The underside and toe of a toy robot's right foot carry its drive. Axes start on the floor under the leg: x toward the other foot, y toward the heel, z up. A gear case stands on three screws at (16.7, -30), (16.7, -10) and (-9.5, -10), z 10; its front ear hangs at y -44, z 9.4. Its round-ended body, x -1.4 to 13.3 and y -38.9 to 21.3, hangs to z 2.1. Its 24 mm wheels turn at y 11.4, z 12, out to x ±18.9. The motor, 15 mm high, lies along x at y -29, z 12, back to x -26.4, where a tail 10 mm across sticks out 2 mm more. Two idle rollers, 14 × 5 mm, run at x ±4.5, y -59.5 on a 2 × 20 mm pin. Upper shells are screwed from below at (±13, -46), z 17, and (±14, 30.5), z 12. The foot may be 120 × 75 mm. The rollers take up to 55 N, and the toe a 90 N pull. 100,000 a year.

Everything in the foot is located by this piece, so I make it one ABS moulding with its bosses standing on a 2 mm floor, 2 mm clear of the ground. It is 110 × 68 mm, and the toe rises to 16.5 mm as a bumper.

- Windows let the wheels, gear case and rollers through. The wheels' window is 21 mm long; at the floor's top a wheel is 17.9 mm long.
- The rollers sit between a middle web and two lugs, which share the load along the pin. The pin is pressed in through a 4.6 mm well in the toe's inner side, which faces the other foot.
- A keel runs back from the rollers to the gear case's front ear, so the 55 N doesn't bend the thin floor alone.
- Two ribs bed the motor, and a third stands behind its can, under the tail.
- The upper shells' screws lie in 5.6 mm wells, so no head touches the ground.

The model, in FreeCAD:

```python
"""Right sole."""

import math
import FreeCAD as App
import Part
from FreeCAD import Vector

THIN = 1.6
RIB = 1.3
PLAY = 0.2
LIGHT_PRESS = 0.03
DRAFT = 0.7
PIN_DRAFT = 0.5
FAR = 80  # reach of a cutter that runs out of the piece
PILOT = 2.0
CLEAR = 2.9
BOSS = 5.2
WELL = 5.6
WELL_BOSS = 8.2
GEAR_PIN_D = 2
MOTOR_FLATS = 15
MOTOR_LENGTH = 25
MOTOR_TAIL = (10, 2)
MODULE = 0.5
PINION_TEETH = 10
WHEEL_TEETH = 30
CENTRES = MODULE * (PINION_TEETH + WHEEL_TEETH) / 2 + 0.1
SHOE = ((2, -71, 39, 33.5, 2.15, 4.2, 0.17), (14.5, -70.5, 38.5, 32.8, 2.15, 4.1, 0.17), (18, -68.5, 38, 32, 2.2, 4, 0.17), (22, -59, 37.5, 30.5, 2.4, 3.8, 0.17),
        (25, -48, 36.5, 27.5, 2.8, 3.6, 0.13), (27, -38, 35, 24.5, 3.2, 3.4, 0.07))
SOLE_Z, SOLE_TOP, SOLE_RIM = 2, 4, 4.6
SOLE_WELL = ((SOLE_TOP, -68, 36, 30.2, 2.15, 4.1, 0.17), (20, -68.3, 36.3, 30.5, 2.15, 4.1, 0.17))
BUMPER = ((-FAR, 16.5), (-46, 16.5), (-44.5, SOLE_RIM), (FAR, SOLE_RIM), (FAR, -5), (-FAR, -5))  # the white toe, seen from the side
BUMPER_RADIUS = 6
TOE_SEAM = (0.6, 0.3)
INSTEP_SCREWS, INSTEP_SEAT = ((13, -46), (-13, -46)), 17
BAND_SCREWS, BAND_SEAT = ((14, 30.5), (-14, 30.5)), 12
ROLLER_Y = -59.5
ROLLER_D = 14
ROLLER_LUG, ROLLER_PIN, ROLLER_WELL = (7.3, 10.3), 20, 4.6
WHEEL_D = 24
WHEEL_X = 13.9
WHEEL_WIDTH = 5
AXLE_Z, MOTOR_Y = WHEEL_D / 2, -29
AXLE_Y = MOTOR_Y + 4 * CENTRES
CASE_X = (-1.4, 1.0, 11.5, 13.3)  # outside of the lid, split, floor of the case, its outside
CASE_R = 9.9
CASE_TABS = ((16.7, -30), (16.7, -10))
LID_TAB = (-9.5, -10)
TAB_Z = 10


def slope(angle):
    return math.tan(math.radians(angle))


def profile(points, x0, x1):
    """An outline of (y, z) points extruded along X."""
    corners = [Vector(x0, y, z) for y, z in points]
    return Part.Face(Part.makePolygon(corners + corners[:1])).extrude(Vector(x1 - x0, 0, 0))


def pad(x0, x1, y0, y1, tip, root, draft=DRAFT):
    """A rectangular block along Z: true at tip, and wider by its draft toward root."""
    x0, x1 = sorted((x0, x1))
    if not draft:
        return Part.makeBox(x1 - x0, y1 - y0, abs(root - tip), Vector(x0, y0, min(tip, root)))
    wires = []
    for z, g in ((tip, 0), (root, abs(root - tip) * slope(draft))):
        corners = [Vector(x0 - g, y0 - g, z), Vector(x1 + g, y0 - g, z), Vector(x1 + g, y1 + g, z), Vector(x0 - g, y1 + g, z)]
        wires.append(Part.makePolygon(corners + corners[:1]))
    return Part.makeLoft(wires, True, True)


def posts(spots, diameter, tip, root, draft=DRAFT):
    """Round bosses or cored holes: that diameter at tip, and wider by their draft toward root."""
    length = abs(root - tip)
    way = Vector(0, 0, root - tip)
    return [Part.makeCone(diameter / 2, diameter / 2 + length * slope(draft), length, Vector(x, y, tip), way) for x, y in spots]


def bores(spots, diameter, start, end):
    return [Part.makeCylinder(diameter / 2, end - start, Vector(x, y, start)) for x, y in spots]


def cored(spots, diameter, mouth, end):
    """Deep holes: that diameter at the mouth, and narrower by the pin's draft toward the end."""
    return posts(spots, diameter, mouth, end, -PIN_DRAFT)


def running(lengths):
    """Running totals, from 0."""
    totals = [0]
    for length in lengths:
        totals.append(totals[-1] + length)
    return totals


def interval(keys, key):
    return min(max(sum(k <= key for k in keys), 1), len(keys) - 1)


def between(keys, values, key):
    i = interval(keys, key)
    t = (key - keys[i - 1]) / (keys[i] - keys[i - 1])
    return [a + (b - a) * t for a, b in zip(values[i - 1], values[i])]


def spaced(points, count, size=2):
    run = running(math.dist(a[:size], b[:size]) for a, b in zip(points, points[1:]))
    return [between(run, points, run[-1] * k / count) for k in range(count + 1)]


def faired(rows, count=240, blend=8):
    """Many rows on fair curves through the given ones, which never overshoot them."""
    steps = [math.hypot(b[0] - a[0], max(abs(v - u) for u, v in zip(a[1:5], b[1:5]))) for a, b in zip(rows, rows[1:])]
    rates = [[(v - u) / h for u, v in zip(a, b)] for a, b, h in zip(rows, rows[1:], steps)]
    slopes = [rates[0], *([2 * p * q / (p + q) if p * q > 0 else 0 for p, q in zip(a, b)] for a, b in zip(rates, rates[1:])), rates[-1]]
    starts, out = running(steps), []
    for i in range(count + 1):
        place = starts[-1] * i / count
        k = interval(starts, place) - 1
        h, t = steps[k], (place - starts[k]) / steps[k]
        out.append([(1 + 2 * t) * (1 - t) ** 2 * a + t * (1 - t) ** 2 * h * p + t * t * (3 - 2 * t) * b + t * t * (t - 1) * h * q
                    for a, b, p, q in zip(rows[k], rows[k + 1], slopes[k], slopes[k + 1])])
    for _ in range(3):
        before = [[2 * a - b for a, b in zip(out[0], row)] for row in out[blend:0:-1]]
        after = [[2 * a - b for a, b in zip(out[-1], row)] for row in out[-2 : -2 - blend : -1]]
        longer = before + out + after
        out = [[sum(column) / len(column) for column in zip(*longer[i : i + 2 * blend + 1])] for i in range(count + 1)]
    return out


def arch(n, m, count=60):
    """Half a superellipse from (-1, 0) to (1, 0), of fullness n and then m."""
    turns = [math.pi / 4 * (1 - math.cos(math.pi * k / count)) for k in range(count + 1)]
    quarter = lambda power: [(abs(math.cos(t)) ** (2 / power), math.sin(t) ** (2 / power)) for t in turns]
    return [(-u, v) for u, v in quarter(n)[:-1]] + quarter(m)[::-1]


def stacked_body(rows, count=16, seam=1):
    """A body of level sections, whose side closes on itself at that knot, counted from the heel."""
    steps, wires = 16, []
    # The width stands twice in a row, so that both sides count in the spacing
    fine = faired([(*r[:4], *r[3:]) for r in rows])
    for z, y0, y1, wide, _, n, m, taper in spaced(fine, count if len(rows) > 2 else 1, 5):
        spots = spaced([(wide * v * (1 - taper * u), (y0 + y1) / 2 + (y1 - y0) / 2 * u) for u, v in arch(n, m)], steps)[::-1]
        ring = [(0, y1), *spots[1:-1], (0, y0), *((-x, y) for x, y in spots[-2:0:-1])]
        curve = Part.BSplineCurve()
        curve.interpolate(Points=[Vector(x, y, z) for x, y in ring], PeriodicFlag=True, Parameters=[float(k) for k in range(2 * steps + 1)])
        if seam > 1:
            curve.setOrigin(seam)
        wires.append(Part.Wire([curve.toShape()]))
    return Part.makeLoft(wires, True, False, False, 8)


wheels, tail = WHEEL_X + WHEEL_WIDTH + 0.6, CASE_X[0] - MOTOR_LENGTH
root = SOLE_TOP - 1

bumper = profile(BUMPER, -FAR, FAR)
corner = Vector(0, *BUMPER[1])
bumper = bumper.makeFillet(BUMPER_RADIUS, [e for e in bumper.Edges if (e.CenterOfMass - corner).Length < 0.01])
toe_seam = profile(((SHOE[0][1] + TOE_SEAM[1], 0), (SHOE[1][1] + TOE_SEAM[1], SHOE[1][0]), (SHOE[2][1] + TOE_SEAM[1], SHOE[2][0] + 1), (-FAR, SHOE[2][0] + 1), (-FAR, 0)),
                   -TOE_SEAM[0] / 2, TOE_SEAM[0] / 2)
part = stacked_body(SHOE).common(bumper)
part = part.cut(stacked_body(SOLE_WELL, seam=3))  # closes inside a band screw's boss
part = part.cut(toe_seam)

# Bosses, lugs, the motor's bed and the windows for wheels and gear case
solids = posts(INSTEP_SCREWS, WELL_BOSS, INSTEP_SEAT, root) + posts(BAND_SCREWS, WELL_BOSS, BAND_SEAT, root) + posts((*CASE_TABS, LID_TAB), BOSS, TAB_Z, root)
solids += [pad(k * ROLLER_LUG[0], k * (ROLLER_LUG[1] + 0.7), ROLLER_Y - 3, ROLLER_Y + 3, ROLLER_D / 2 + 3, root) for k in (1, -1)]
roller_post = pad(-THIN, THIN, ROLLER_Y - 3, ROLLER_Y + 3, ROLLER_D / 2 + 3, root)
keel = pad(-RIB, CASE_X[1] - 0.2, ROLLER_Y + 2, MOTOR_Y - CASE_R - 0.6, AXLE_Z - BOSS / 2, root)  # the keel takes the rollers' load to the gear case's front ear
solids += [pad(x, x + RIB, MOTOR_Y - 6, MOTOR_Y + 6, AXLE_Z - MOTOR_FLATS / 2, root, 0) for x in (tail + 2, tail + 10)]
solids.append(pad(tail - 0.1 - THIN, tail - 0.1, MOTOR_Y - 5, MOTOR_Y + 5, AXLE_Z - MOTOR_TAIL[0] / 2 - 0.2, root, 0))
part = part.fuse(solids).fuse(roller_post).fuse(keel)

window = pad(-wheels, wheels, AXLE_Y - 10.5, AXLE_Y + 10.5, 0, SOLE_TOP + 1, 0)
window = window.makeFillet(1, [e for e in window.Edges if e.BoundBox.ZLength > 1])
part = part.cut(window)
part = part.cut(pad(CASE_X[0] - PLAY, CASE_X[3] + PLAY, MOTOR_Y - 7, AXLE_Y, 0, SOLE_TOP + 1, 0))
part = part.cut([pad(k * (THIN + 0.15), k * (ROLLER_LUG[0] - 0.1), ROLLER_Y - 7, ROLLER_Y + 7, 0, SOLE_TOP + 1, 0) for k in (1, -1)])
part = part.cut(posts(INSTEP_SCREWS, WELL, INSTEP_SEAT - THIN, 0) + posts(BAND_SCREWS, WELL, BAND_SEAT - THIN, 0))
part = part.cut(bores(INSTEP_SCREWS + BAND_SCREWS, CLEAR, 0, FAR))
part = part.cut(cored((*CASE_TABS, LID_TAB), PILOT, TAB_Z, SOLE_Z + 1.2))

# The well through the inner side of the toe, and the holes behind it, that take the rollers' pin
length = FAR - ROLLER_LUG[1]
roller_well = Part.makeCone(ROLLER_WELL / 2, ROLLER_WELL / 2 + length * slope(0.5), length, Vector(ROLLER_LUG[1], ROLLER_Y, ROLLER_D / 2), Vector(1, 0, 0))
pin_start = -ROLLER_PIN / 2 - 0.1
pin_hole = Part.makeCylinder((GEAR_PIN_D - LIGHT_PRESS) / 2, ROLLER_LUG[1] + 1 - pin_start, Vector(pin_start, ROLLER_Y, ROLLER_D / 2), Vector(1, 0, 0))
part = part.cut(roller_well).cut(pin_hole)

result = part
Part.show(result)
```
